The main spindle of a workshop crane is hollow and open at the top. It needs a lid that keeps dust out but can later let a hose or cable through.

- Spindle: a flat head, 140 mm across. Its 70 mm bore widens to 72 mm for the top 10 mm.
- Threads in the head: three M5, 12 mm deep, evenly spaced on a 97.5 mm circle. Their screws may later hold a light bracket for a hose swivel.
- Hose or cable: 30 mm thick, up through the middle and away along the boom. It must not chafe.
- Until one is fitted, a rubber plug for a 40 mm hole closes the way. It reaches 12 mm down and has a 44 mm rim.
- No other load. The lid turns with the spindle.
- Number needed: 150 a year.

The hose bends over the lid's opening, so I want a smooth, slippery edge there. Acetal gives that without paint, and at 150 a year it is turned from 140 mm rod, with no mould to pay for.

- **Disc:** 140 mm across, flush with the spindle's head, and 8 mm thick. The three countersinks are 2.85 mm deep and leave 5.15 mm under the screws' heads.
- **Spigot:** 71.6 mm across in the 72 mm recess, so it centres the lid. It is 8 mm long and stops 2 mm short of the recess's floor, which lets the disc seat on the head.
- **Port:** 40 mm, to suit the plug, with 5 mm round a 30 mm hose. Its top and bottom edges are rounded to a 3 mm radius, because the hose would chafe on a sharp edge or on a mere 0.5 mm chamfer. The plug's 44 mm rim rests on the rounding, 0.2 mm below the face. Disc and spigot together make the port 16 mm deep, of which 10 mm stay straight, so the plug grips over 9 of its 12 mm.

CAD program (OpenSCAD, mm):

```openscad
// Main cap.

$fn = 192;
eps = 0.01;

LEAD_IN = 1;
PORT_D = 40;
PORT_EDGE_R = 3;  // at top and bottom, so that a hose doesn't chafe
neck = 140;
hole = 125;  // the spindle's diameter below its head; the screws sit midway between this and the bore
bore = 70;
CAP_T = 8;  // the cap on a spindle's head
MOUTH_STEP = 2;
CAP_SPIGOT = 8;
CAP_PLAY = 0.4;
CAP_SCREWS = 3;
CAP_HOLE = 5.5;
CAP_SCREW_HEAD_D = 11.2;
cap_seat = bore + MOUTH_STEP;
cap_circle = (hole + bore) / 2;

module cap_screw_places(circle_d) {
    for (k = [0 : CAP_SCREWS - 1])
        rotate([0, 0, k * 360 / CAP_SCREWS])
            translate([circle_d / 2, 0, 0])
                children();
}

// A through hole with a 90 degree countersink, down from z = 0
module countersunk_hole(r, sink_r) {
    bottom = -(CAP_T + CAP_SPIGOT + eps);
    rotate_extrude()
        polygon([
            [0, bottom],
            [r, bottom],
            [r, r - sink_r],
            [sink_r + eps, eps],
            [0, eps]
        ]);
}

module blank() {
    neck_r = neck / 2;
    spigot_r = (cap_seat - CAP_PLAY) / 2;
    mouth_r = PORT_D / 2 + PORT_EDGE_R;
    rotate_extrude()
        polygon([
            [spigot_r - LEAD_IN, -CAP_SPIGOT],
            [spigot_r, -CAP_SPIGOT + LEAD_IN],
            [spigot_r, 0],
            [neck_r, 0],
            [neck_r, CAP_T - LEAD_IN],
            [neck_r - LEAD_IN, CAP_T],
            // The port, from its top edge down to its bottom edge
            for (a = [90 : 5 : 180])
                [mouth_r + PORT_EDGE_R * cos(a), CAP_T - PORT_EDGE_R + PORT_EDGE_R * sin(a)],
            for (a = [180 : 5 : 270])
                [mouth_r + PORT_EDGE_R * cos(a), PORT_EDGE_R - CAP_SPIGOT + PORT_EDGE_R * sin(a)]
        ]);
}

difference() {
    blank();
    translate([0, 0, CAP_T])
        cap_screw_places(cap_circle)
            countersunk_hole(CAP_HOLE / 2, CAP_SCREW_HEAD_D / 2);
}
```
